On top of an outdoor antenna head, a central aerial stands on a lid of 2.5 mm sheet. Its bush needs a threaded seat, which this piece provides. Zero is the lid's upper face, on the aerial's axis.

- Lid: flat out to about 80 mm diameter, with a 40.5 mm hole in the middle and four 5.5 mm holes on a 60 mm circle.
- Bush: a 46 mm collar that seats at +4 mm, and an M30 × 1.5 stub 10 mm long, threaded over its lower 7.5 mm. The bush has no seal of its own.
- A circuit board lies under the lid, its upper side at -7.2 mm.
- Sealing washers 10 mm across lie over the four holes.
- Load: a 100 N sideways knock, 211 mm above the bush's seat.
- No water may pass the bush, the four holes or the lid's opening.
- 60 a year.

The sheet alone would give the M30 thread less than two turns, so the piece adds depth. It is turned from 6061, with seal grooves milled in both faces.

A 4 mm flange, 72 mm across, lies on the lid. A 40 mm boss goes down through the opening and makes the thread 10 mm deep. It ends at -6 mm, 1.2 mm above the board.

Water has four ways in, and three of them get O-rings. One groove in the top face lies under the bush's collar. One in the underside surrounds the lid's opening. Small counterbores, 8.7 mm wide, hold a ring round each screw, against water that creeps in between flange and lid. The fourth way, under the screws' heads and down their holes, is closed by the sealing washers.

The flange's width follows from the washers: they reach out to 35 mm from the axis, and inward they clear the collar by 2 mm. Tilted by the knock, the flange turns about its edge, and the most loaded screw takes about 200 N, which is little for an M5.

The model, in build123d:

```python
"""Pedestal. z = 0 is the flange's upper face, 4 mm above the lid's."""

from math import cos, radians, sin
from build123d import *

LEAD = 0.5  # chamfer of the flange's upper rim and the boss's lower rim
THREADS = {3: (0.5, 2.5, 3.4), 4: (0.7, 3.3, 4.5), 5: (0.8, 4.2, 5.5), 6: (1, 5, 6.6), 8: (1.25, 6.8, 9), 20: (1.5, 18.5, 21), 30: (1.5, 28.5, 31)}
GROOVES = {1.5: (2.2, 1.1), 2: (2.7, 1.5), 3: (4.2, 2.3)}
BUSH_THREAD = 30
BUSH_SEAL = (36, 2)
PEDESTAL_D, PEDESTAL_T, PEDESTAL_SCREW_R, PEDESTAL_ANGLE = 72, 4, 30, 60
PEDESTAL_BOSS, PEDESTAL_H, PEDESTAL_SEAL, SCREW_SEAL = 40, 10, (44, 2), (5, 1.5)
DOWN = (Align.CENTER, Align.CENTER, Align.MAX)


def polar(r, angle):
    return r * cos(radians(angle)), r * sin(radians(angle))


def circle_of(r, count, first=0):
    return [polar(r, first + 360 * k / count) for k in range(count)]


PEDESTAL_HOLES = circle_of(PEDESTAL_SCREW_R, 4, PEDESTAL_ANGLE)


def groove_radii(seal):
    middle, width = (seal[0] + seal[1]) / 2, GROOVES[seal[1]][0]
    return middle - width / 2, middle + width / 2


def seal_groove(seal):
    """A face groove for an O-ring, down from z = 0."""
    inner, outer = groove_radii(seal)
    with BuildPart() as groove:
        Cylinder(outer, GROOVES[seal[1]][1], align=DOWN)
        Hole(inner)
    return groove.part


LID_PEDESTAL_HOLES = [(x, -y) for x, y in PEDESTAL_HOLES]

with BuildPart() as pedestal:
    Cylinder(PEDESTAL_D / 2, PEDESTAL_T, align=DOWN)
    Cylinder(PEDESTAL_BOSS / 2, PEDESTAL_H, align=DOWN)
    rims = pedestal.edges().filter_by(GeomType.CIRCLE).sort_by(Axis.Z)
    chamfer([rims[0], rims[-1]], LEAD)
    Hole(BUSH_THREAD / 2)
    add(seal_groove(BUSH_SEAL), mode=Mode.SUBTRACT)
    with Locations(Pos(0, 0, -PEDESTAL_T) * Rot(180, 0, 0)):
        add(seal_groove(PEDESTAL_SEAL), mode=Mode.SUBTRACT)
        with Locations(*LID_PEDESTAL_HOLES):
            Cylinder(groove_radii(SCREW_SEAL)[1], GROOVES[SCREW_SEAL[1]][1], align=DOWN, mode=Mode.SUBTRACT)
    with Locations(*PEDESTAL_HOLES):
        Hole(THREADS[5][2] / 2)

result = pedestal.part
```
